Behind the suction mouth of a floor robot hangs a rubber lip that stops dust from slipping past. Wanted is the part that clamps this lip under the roller's guard, so that a worn lip can be changed.

Datum: the front of the lip's leg, at the level of the guard's recess face, which lies 6.4 mm above the floor. Sizes run backward and down, in mm.

- The recess is 153.2 wide and open behind; its face starts at 1.2, the mouth's rear edge, and the guard ends at 25.7.
- Lip: a leg 1.0 thick hangs down from 0 to 1.0. A flange 0.8 thick lies on the recess face back to 7.4. Its last 1.0 is a bead, 1.6 thick in all.
- The guard has pilot holes for 2.2 mm thread-forming screws at 15.7 back, in the middle and 64.4 to either side.
- Stay at least 3 mm off the floor, and don't catch on door strips when the robot reverses.
- 200,000 a year.

The lip must not pull out when it drags over a strip, so the clamp should hold it by shape as well as by pressure. An ABS moulding does that in one flat piece, 152.8 x 24.7 x 2.8 mm, and leaves 3.6 mm to the floor.

Its front edge stands right behind the lip's leg and backs it up. The top face is lowered by 0.7 mm where the 0.8 mm flange lies, so near the screws the rubber is squeezed by up to 0.1 mm. A groove 1.2 mm wide and 1.6 mm deep takes the bead, which can't slide forward out of it.

Three screws hold the strip. Over the 64.4 mm between them it bows by 0.1 mm under some 0.2 N/mm, a tenth of what that squeeze takes, so midway the bead alone holds the lip. Their heads are sunk 1.8 mm, which leaves 1 mm of plastic under them. The rear edge is chamfered, 3 mm long and 1.2 mm high, to ride up on strips of up to 4.8 mm in reverse. All recesses open up or down, so the mould needs no slides.

The model, in build123d:

```python
"""Lip strip, as it sits in the robot: y runs backward, z up from the floor. The brief's datum lies at y = -8.4, z = 6.4."""

from build123d import *

SMALL_CLEAR = 2.5
HEAD_ROOM, HEAD_DEPTH = 4.6, 1.8  # counterbore for the head of a 2.2 screw
GUARD = (-97.5, 97.5, -49, 17.3)
GUARD_STEP = 6.4
GUARD_CHAMFER = (3, 1.2)
MOUTH = (-76.6, 76.6, -39, -8.4)
BLADE_SCREWS, BLADE_SCREW_Y, BLADE_UNDER = (-64.4, 0, 64.4), 7.3, 3.6
LIP_T = 0.8
LIP_BACK = -1
LIP_BEAD = 1


def rect(x0, x1, y0, y1, radius=0, grow=0):
    with BuildSketch() as sketch:
        with Locations(((x0 + x1) / 2, (y0 + y1) / 2)):
            Rectangle(abs(x1 - x0) + 2 * grow, abs(y1 - y0) + 2 * grow)
        if radius:
            fillet(sketch.vertices(), radius + grow)
    return sketch.sketch


def disc(diameter, *centres):
    with BuildSketch() as sketch:
        with Locations(*(centres or [(0, 0)])):
            Circle(diameter / 2)
    return sketch.sketch


def rounded(shape, *corners):
    """The sketch with the corner nearest each (x, y, radius) rounded."""
    with BuildSketch() as sketch:
        add(shape)
        for x, y, radius in corners:
            fillet(sketch.vertices().sort_by_distance((x, y, 0))[0], radius)
    return sketch.sketch


def outline(*corners):
    """A polygon through (x, y) or (x, y, radius)."""
    with BuildSketch() as sketch:
        Polygon(*[corner[:2] for corner in corners], align=None)
    return rounded(sketch.sketch, *[corner for corner in corners if len(corner) > 2])


def prism(shapes, start, end, draft=0, plane=Plane.XY):
    """Sketches extruded from start to end along the plane's normal: true size at start, narrower toward end by the draft."""
    solids = []
    for shape in shapes if isinstance(shapes, list) else [shapes]:
        for face in shape.faces():
            solid = Solid.extrude(face.moved(Pos(0, 0, start)), (0, 0, end - start))
            if draft:
                flanks = [flank for flank in solid.faces() if abs(flank.normal_at().Z) < 0.5]
                solid = solid.draft(flanks, Plane((0, 0, start), z_dir=(0, 0, end - start)), draft)
            solids.append(solid.moved(plane.location))
    return solids


def pad(*feature, **words):
    add(prism(*feature, **words))


def pocket(*feature, **words):
    add(prism(*feature, **words), mode=Mode.SUBTRACT)


def rear_chamfer(under, half):
    run, rise = GUARD_CHAMFER
    return prism(outline((GUARD[3] - run, under), (GUARD[3], under), (GUARD[3], under + rise)), -half, half, plane=Plane.YZ)


screws = [(x, BLADE_SCREW_Y) for x in BLADE_SCREWS]
with BuildPart() as strip:
    pad(rect(MOUTH[0] + 0.2, MOUTH[1] - 0.2, MOUTH[3] + LIP_T + 0.2, GUARD[3], 0.6), GUARD_STEP, BLADE_UNDER)
    add(rear_chamfer(BLADE_UNDER, MOUTH[1]), mode=Mode.SUBTRACT)
    pocket(rect(*MOUTH[:2], MOUTH[3], LIP_BACK + 0.1), GUARD_STEP - LIP_T + 0.1, GUARD_STEP)  # pinches the lip
    pocket(rect(*MOUTH[:2], LIP_BACK - LIP_BEAD - 0.1, LIP_BACK + 0.1), GUARD_STEP - 2 * LIP_T, GUARD_STEP)
    pocket(disc(HEAD_ROOM - 0.2, *screws), BLADE_UNDER, BLADE_UNDER + HEAD_DEPTH)
    pocket(disc(SMALL_CLEAR, *screws), BLADE_UNDER, GUARD_STEP)

result = strip.part
```
